- First gear of a toy's wheel drive, on the motor's shaft.
- Datum: motor's front face, measured along the shaft.
- Shaft: 1 mm, knurled, ends at 3.5 mm. A boss 2.5 mm across round it ends at 0.5 mm.
- Mating gear: acetal, 27 teeth, module 0.3, 20° pressure angle, profile shift -0.3, face from 0.8 to 1.8 mm, centre 5.4 mm away. All backlash is taken off that gear.
- Reduction: 3 to 1.
- The case's cover is at 5.7 mm.
- 18,000 rpm, both ways; 0.4 mN m at stall. Greased, indoors.
- Two a toy, 400,000 a year.

The 3 to 1 reduction on a 27-tooth gear fixes 9 teeth. So few would have thin roots, so the profile is shifted by +0.3, which matches the mate's -0.3 and keeps the 5.4 mm centres. The tips still keep a land of 0.1 mm.

The mate is acetal, so this gear is PA6, as unlike resins rub better. The tooth force is small: 0.4 / 1.35 = 0.3 N at stall.

Holding on to a 1 mm shaft matters more. The teeth need only 1 mm of face, but the piece is 3.6 mm long, so that its bore takes 2.8 mm of the shaft. The bore's lead-in and the chamfer on the shaft's end leave about 2.5 mm of that to grip the knurl. The bore is 0.96 ± 0.03 mm, which always leaves some squeeze. It is blind, so the shaft's end sets the position when the pinion is pressed on, 0.2 mm clear of the motor's boss. The closed end also gives the mould a place for a central gate.

The model, in build123d:

```python
"""Pinion. Its bore is blind, and stops it on the shaft's end.

z = 0 is its inner end, 0.7 mm out from the motor's front face, and z runs outward along the shaft.
MOTOR_W and PINION_W are measured from the toy's middle.
"""

import math
from functools import cache
from build123d import *

MODULE = 0.3
PINION_TEETH = 9
SHIFT = 0.3
DEDENDUM, ROOT_R = 1.25, 0.3  # modules
PRESSURE_ANGLE = 20
MOTOR_SHAFT_D = 1
MOTOR_SHAFT_L = 3.5
MOTOR_W = 11
PRESS = 0.04
PINION_W = 11.7
PINION_L = 3.6


def polar(radius, angle):
    return radius * math.cos(math.radians(angle)), radius * math.sin(math.radians(angle))


@cache
def gear_outline(teeth, shift, thinning=0.0):
    """Involute teeth with rounded roots, the first on +x."""
    alpha, pitch_r = math.radians(PRESSURE_ANGLE), MODULE * teeth / 2
    base_r, tip_r, root_r = pitch_r * math.cos(alpha), pitch_r + MODULE * (1 + shift), pitch_r - MODULE * (DEDENDUM - shift)
    thickness = MODULE * (math.pi / 2 + 2 * shift * math.tan(alpha)) - thinning

    def half_angle(r):
        at = math.acos(min(base_r / r, 1))
        return math.degrees(thickness / (2 * pitch_r) + math.tan(alpha) - alpha - math.tan(at) + at)

    flank = [base_r + (tip_r - base_r) * t for t in (0, 0.1, 0.3, 0.6, 1)]
    with BuildSketch() as outline:
        with BuildLine():
            for k in range(teeth):
                at, step = 360 * k / teeth, 360 / teeth
                for side in (-1, 1):
                    Line(polar(root_r, at + side * half_angle(base_r)), polar(base_r, at + side * half_angle(base_r)))
                    Spline(*[polar(r, at + side * half_angle(r)) for r in flank])
                Line(polar(tip_r, at - half_angle(tip_r)), polar(tip_r, at + half_angle(tip_r)))
                ThreePointArc(*[polar(root_r, at + turn) for turn in (half_angle(base_r), step / 2, step - half_angle(base_r))])
        make_face()
        fillet([v for v in outline.vertices() if math.hypot(v.X, v.Y) < root_r + 0.01], ROOT_R * MODULE)
    return outline.sketch


def pinion_teeth():
    return gear_outline(PINION_TEETH, SHIFT)


with BuildPart() as pinion:
    extrude(pinion_teeth(), amount=PINION_L, dir=(0, 0, 1))
    with Locations(Plane.XY.rotated((180, 0, 0))):
        CounterSinkHole((MOTOR_SHAFT_D - PRESS) / 2, MOTOR_SHAFT_D / 2 + 0.15, MOTOR_W + MOTOR_SHAFT_L - PINION_W)

result = pinion.part
```
